- Front of a small machine's control box; it carries the keys and the display.
- Datum: centre of the box.
- Box end: 100 x 150 mm with 8 mm corners, four M4 threads at ±42.5 across and ±67.5 up.
- Display plate, 39 x 126 x 1.5 mm, centred 18 mm to one side. Lamps and knobs pass through it from a circuit board of 36 x 114 mm behind the front. Four M3 x 10 screws at ±12, ±52 mm from the plate's centre hold the plate and the 1.6 mm board.
- Key plate, 36 x 126 x 1.5 mm, centred 20 mm to the other side, with two M3 x 5 screws 8 mm from the box's centre, at ±58 up.
- Five controls on the key plate's centre line, 19 mm apart, the top one 36 mm up. Their M16 threads are 12 mm long and take 4 mm ring nuts.
- Plates must not stand proud.
- 150 a year.

The controls' threads set the thickness behind the plates. Plate, wall and nut must fit in 12 mm, so the wall is 3 mm: 1.5 + 3 + 4 = 8.5 mm. A front 10 mm thick throughout would need 15.5.

The rim keeps its 10 mm, which gives the countersunk M4 screws a full seat. A front pocket of 78 x 128 mm, 2.5 mm deep, takes both plates side by side and leaves them 1 mm below the rim. A rear pocket, 4.5 mm deep, makes room for nuts and board.

The wall has a window of 32 x 94 mm for lamps and knobs, and five holes of 16.2 mm for the controls. The key plate's M3 screws thread into the wall itself, while the display's pass through to nuts behind the board.

At 150 a year, milling from 6061 plate needs no mould. The edges are tumbled and the front is painted.

The part in CadQuery (millimetres):

```python
"""Control front. The origin is on the box's centre line, but at the box's end, where the front seats; the outside looks along -x, and z is up."""

import cadquery as cq

FRONT = (-1, 0, 0)
FAR = (0, 1, 0)


def four(a, b):
    return [(-a, -b), (a, -b), (a, b), (-a, b)]


M3 = (3, 0.5)
M4 = (4, 0.7)
CLEARANCE = {M3: 3.4, M4: 4.5}
HEAD_CONE = 2.24  # ISO 10642: head diameter over thread diameter
BOX_W = 100
BOX_H = 150
BOX_R = 8
FRONT_T = 10
BOX_CORNERS = four(42.5, 67.5)
PANEL_W, PANEL_H, PANEL_R, PANEL_BACK_R, PANEL_SINK, PANEL_T = 78, 128, 3.5, 6, 2.5, 3
DISPLAY_Y = 18
DISPLAY_SCREWS = four(12, 52)
WINDOW = (32, 94)
KEY_PLATE_Y = -20
KEY_PLATE_SCREWS = [(12, -58), (12, 58)]
KEY_HOLE = 16.2
KEYS = [(0, 36 - 19 * k) for k in range(5)]  # stop, reset, hand, automatic, key switch


def moved(pairs, a, b):
    return [(u + a, v + b) for u, v in pairs]


def rounded_block(w, h, r, x, depth, y=0):
    """A block with rounded corners that reaches from x along +x."""
    return (
        cq.Workplane("YZ", origin=(x, y, 0))
        .rect(w, h)
        .extrude(depth)
        .edges("|X")
        .fillet(r)
    )


front = rounded_block(BOX_W, BOX_H, BOX_R, -FRONT_T, FRONT_T).faces("<X").edges().chamfer(1)
for x, depth, corner in ((-FRONT_T, PANEL_SINK, PANEL_R), (PANEL_SINK + PANEL_T - FRONT_T, FRONT_T, PANEL_BACK_R)):
    front = front.cut(rounded_block(PANEL_W, PANEL_H, corner, x, depth))
front = front.cut(rounded_block(*WINDOW, 3.5, -FRONT_T, FRONT_T, DISPLAY_Y))

front = (
    front.copyWorkplane(cq.Workplane("YZ"))
    .pushPoints(moved(KEYS, KEY_PLATE_Y, 0))
    .hole(KEY_HOLE, FRONT_T)
    .pushPoints(moved(KEY_PLATE_SCREWS, KEY_PLATE_Y, 0))
    .hole(M3[0], FRONT_T)
    .pushPoints(moved(DISPLAY_SCREWS, DISPLAY_Y, 0))
    .hole(CLEARANCE[M3], FRONT_T)
)
front = (
    front.copyWorkplane(cq.Workplane(cq.Plane((-FRONT_T, 0, 0), FAR, FRONT)))
    .pushPoints(BOX_CORNERS)
    .cskHole(CLEARANCE[M4], HEAD_CONE * M4[0], 90, FRONT_T)
)

result = front
```
